On the side of a small pneumatic gripper, two smooth 4 mm switches, 22 mm long, watch a flag on the moving jaw. This piece holds them parallel to the gripper's fingers, with axes 6 mm out from the housing's side and 5.6 mm either side of its mid-plane. Each must be adjustable by 1.5 mm in or out. The housing offers two M2.5 threads on the mid-plane, 28.75 and 38.25 mm from the gripper's base, and the switches' sensing ends stand 47.3 mm from the base. On one side of the mid-plane, nuts of another switch turn down to 11 mm from it. Four holders are needed a year, for coolant mist and light shock only.

Two switches that slide and then lock suggest one slit block with a single clamp screw. It is milled from aluminium 6061-T6 and black anodised.

Each switch lies in a slot 4 mm wide and 7 mm long, which gives the 1.5 mm of adjustment either way. From each slot a 1 mm slit runs to the outer face and divides the block into three prongs. An M2.5 screw crosses them 11.2 mm from the housing. It passes freely through two prongs and threads into the third, so it closes both slits at once.

The middle prong takes the two mounting screws, with sunk heads, one either side of the clamp screw. The holder therefore stays fixed while the switches are set.

The block is 16 mm long and supports most of each switch. On the threaded side it ends 10.5 mm from the mid-plane, which leaves the neighbouring nuts 0.5 mm to turn.

The model, in CadQuery:

```python
"""Twin switch holder. Each switch slides along the jaws' travel in its slot, and one screw draws both slits shut; x points away from the housing, and z = 0 lies midway between the mounting screws, 33.5 mm from the gripper's base."""

import cadquery as cq

CLEAR = {2: 2.4, 2.5: 2.9, 3: 3.4, 4: 4.5, 5: 5.5, 6: 6.6, 8: 9}
HOLDER_SLIT = 1
CLIP_H = 14
CLIP_W = 23
CLIP_L = 16
CLIP_PITCH = 9.5
CLIP_SINK = 2.7
CLIP_CLAMP = 11.2
CLIP_RELIEF = 1  # off the threaded side, so that the neighbouring nuts turn clear of it
MINI_D = 4
MINI_H = 6
MINI_Y = 5.6
MINI_SET = 1.5

SIDES = (-1, 1)

slots = (
    cq.Workplane("XY")
    .pushPoints([(MINI_H, s * MINI_Y) for s in SIDES])
    .slot2D(2 * MINI_SET + MINI_D, MINI_D)
    .extrude(CLIP_L / 2, both=True)
)
slits = (
    cq.Workplane("XY")
    .pushPoints([(MINI_H + CLIP_H / 2, s * MINI_Y) for s in SIDES])
    .rect(CLIP_H, HOLDER_SLIT)
    .extrude(CLIP_L / 2, both=True)
)

holder = (
    cq.Workplane("XY", origin=(0, CLIP_RELIEF / 2, 0))
    .box(CLIP_H, CLIP_W - CLIP_RELIEF, CLIP_L, centered=(False, True, True))
    .cut(slots)
    .cut(slits)
)
holder = (
    holder.copyWorkplane(cq.Workplane("YZ", origin=(CLIP_H, 0, 0)))
    .pushPoints([(0, s * CLIP_PITCH / 2) for s in SIDES])
    .cboreHole(CLEAR[2.5], 4.8, CLIP_SINK)
)

clamp = cq.Workplane("ZX", origin=(CLIP_CLAMP, CLIP_W / 2, 0))
holder = holder.copyWorkplane(clamp).pushPoints([(0, 0)]).hole(CLEAR[2.5], CLIP_W / 2 + MINI_Y)
holder = holder.copyWorkplane(clamp).pushPoints([(0, 0)]).hole(2.5, CLIP_W)

result = holder
```
